- Job: the spring-loaded catch that locks a 170 g device onto the upper lip of a 35 mm rail.
- Datum: rail centre, y toward the catch's tail, z from the device's back.
- Rail lip: edge at y = 17.5, 1 mm thick, lying against z = 5. It must be held without rattle and push the catch aside as the device swings on.
- Channel in the housing: 14.4 mm wide, z 0 to 5, from y = 17.7 outward. Side grooves widen it to 16.8 mm above z = 2.5. The lips below them are interrupted from y = 25 to 29.9.
- Spring: 3.5 mm across, centred at z = 3.1, 9.5 mm long as fitted. It pushes toward the rail with 6.5 to 14 N from a post 6 mm wide at y = 28.3 to 30.1.
- The housing ends at y = 41.2 here; a 4 mm screwdriver pulls the catch out.
- It is fitted by hand without fasteners, 200,000 a year.

It must slide dry, snap in once and stay under spring load, which suits injection-moulded acetal.

The catch reaches to y = 15.1. Its holding face slopes 15 degrees from a 1.35 mm slot, so a 1 mm lip wedges 1.3 mm in and can't rattle. A ramp on the other side lets the lip push it back.

Two pairs of flanges, 16.4 mm across, run in the grooves. The slider is laid in nearer the rail, with its rear flanges in the gap of the lips, then pushed outward. Two arms, 1.1 mm thick and 10 long, carry 0.9 mm barbs that snap into the same gap. They bend 0.7 mm, a strain of 1.5 x 1.1 x 0.7 / 9.8² = 1.2%.

The spring's pocket has a step that meets the post after 2.7 mm. The tip is then at y = 17.8, clear of the rail. The tail extends to y = 43.3 and has a 5 x 1.4 mm eye for the screwdriver.

The model, in build123d:

```python
"""Rail slider. It is laid in with its spring, and pushed under the lips until the barbs of its two arms catch."""

from math import radians, tan
from build123d import *

DRAFT = 0.5
PLAY = 0.2
RAIL_HALF = 17.7
RAIL_DEPTH = 5
CATCH, CATCH_SLOT, WEDGE, SLIDER_END, SLIDER_BACK = 2.6, 1.35, 15, 43.3, 0.2
SLIDER_W, SLIDER_TRAVEL, SLIDER_FITTING, FLANGE, FLANGE_L, FLANGE_Z = 14, 2.7, 9.6, 1.2, 4.2, 2.6
ARM_T, ARM_ROOT, BARB, BARB_Y, BARB_L = 1.1, 35, 0.9, 25, 2
LATCH_D = 3.5
LATCH_L = 9.5
LATCH_Z = 3.1
POST_Y, POST_W, POST_T = 28.3, 6, 1.8
CUT = Mode.SUBTRACT


def drafted(sketch, height, mode=Mode.ADD):
    """Extrudes a level sketch up or down, narrowing by the mould's draft."""
    with BuildPart(mode=Mode.PRIVATE) as prisms:
        extrude(sketch, height, dir=(0, 0, 1))
    root = Plane(sketch.faces()[0].center(), z_dir=(0, 0, height))
    add([s.draft([f for f in s.faces() if abs(f.normal_at().Z) < 0.5], root, DRAFT) for s in prisms.solids()], mode=mode)


def rib(places, w, l, start, end, r=0, mode=Mode.ADD):
    """Moulded blocks or pockets, w x l at z = start, drafted toward z = end."""
    with BuildSketch(Plane.XY.offset(start), mode=Mode.PRIVATE) as foot:
        with Locations(*places):
            RectangleRounded(w, l, r) if r else Rectangle(w, l)
    drafted(foot.sketch, end - start, mode)


def both_sides(half):
    """An outline from its right half."""
    return half + [(-x, y) for x, y in reversed(half)]


def slider_pocket():
    """The room of the spring, and behind it that of the base's post; the step between them ends the slider's travel."""
    start, step, end = POST_Y - LATCH_L, POST_Y - SLIDER_TRAVEL, POST_Y + POST_T + SLIDER_FITTING + PLAY
    a, b = LATCH_D / 2 + PLAY, POST_W / 2 + 0.3
    with BuildPart(mode=Mode.PRIVATE) as pocket:
        with BuildSketch(Plane.XY.offset(RAIL_DEPTH), mode=Mode.PRIVATE) as outline:
            Polygon(*both_sides([(a, start), (a, step), (b, step), (b, end)]), align=None)
        drafted(outline.sketch, LATCH_Z - LATCH_D / 2 - 0.1 - RAIL_DEPTH)
    return pocket.part


side, front, tip = SLIDER_W / 2, RAIL_DEPTH - 0.1, RAIL_HALF - CATCH
head, spine = BARB_Y - 1.2, POST_W / 2 + 1.4
with BuildPart() as slider:
    with BuildSketch(Plane.XY.offset(SLIDER_BACK)) as body:
        Polygon(*both_sides([(side, tip), (side, head), (spine, head), (spine, ARM_ROOT), (side - ARM_T, ARM_ROOT), (side - ARM_T, BARB_Y),
                             (side + BARB, BARB_Y), (side + BARB, BARB_Y + 0.4), (side, BARB_Y + BARB_L), (side, SLIDER_END)]), align=None)
        fillet(body.vertices().filter_by_position(Axis.Y, ARM_ROOT - 1, ARM_ROOT + 1), 0.6)
        fillet(body.vertices().group_by(Axis.Y)[-1], 1)
        with Locations((0, SLIDER_END - 1.7)):
            RectangleRounded(5, 1.4, 0.4, mode=CUT)  # eye for a 4 mm screwdriver
    extrude(amount=front - SLIDER_BACK, dir=(0, 0, 1))
    with Locations(*[(0, y, FLANGE_Z) for y in (RAIL_HALF + 0.3, ARM_ROOT)]):  # flanges
        Box(SLIDER_W + 2 * FLANGE, FLANGE_L, front - FLANGE_Z, align=(Align.CENTER, Align.MIN, Align.MIN))
    with BuildSketch(Plane.YZ):  # the slot narrows, so that the spring wedges the rail's lip before the barbs land; the lead-in
        grip = RAIL_DEPTH - CATCH_SLOT
        Polygon((tip, grip), (RAIL_HALF, grip + CATCH * tan(radians(WEDGE))), (RAIL_HALF, RAIL_DEPTH), (tip, RAIL_DEPTH), align=None)
        Polygon((tip, SLIDER_BACK), (RAIL_HALF, SLIDER_BACK), (tip, grip - 0.5), align=None)
    extrude(amount=side, both=True, mode=CUT)
    add(slider_pocket(), mode=CUT)
    rib([(s * spine, (RAIL_HALF + head) / 2) for s in (-1, 1)], 2, 3, front, FLANGE_Z, mode=CUT)
    rib([(s * (spine + 0.7), ARM_ROOT + FLANGE_L) for s in (-1, 1)], 1.6, 5, front, FLANGE_Z, mode=CUT)

result = slider.part
```
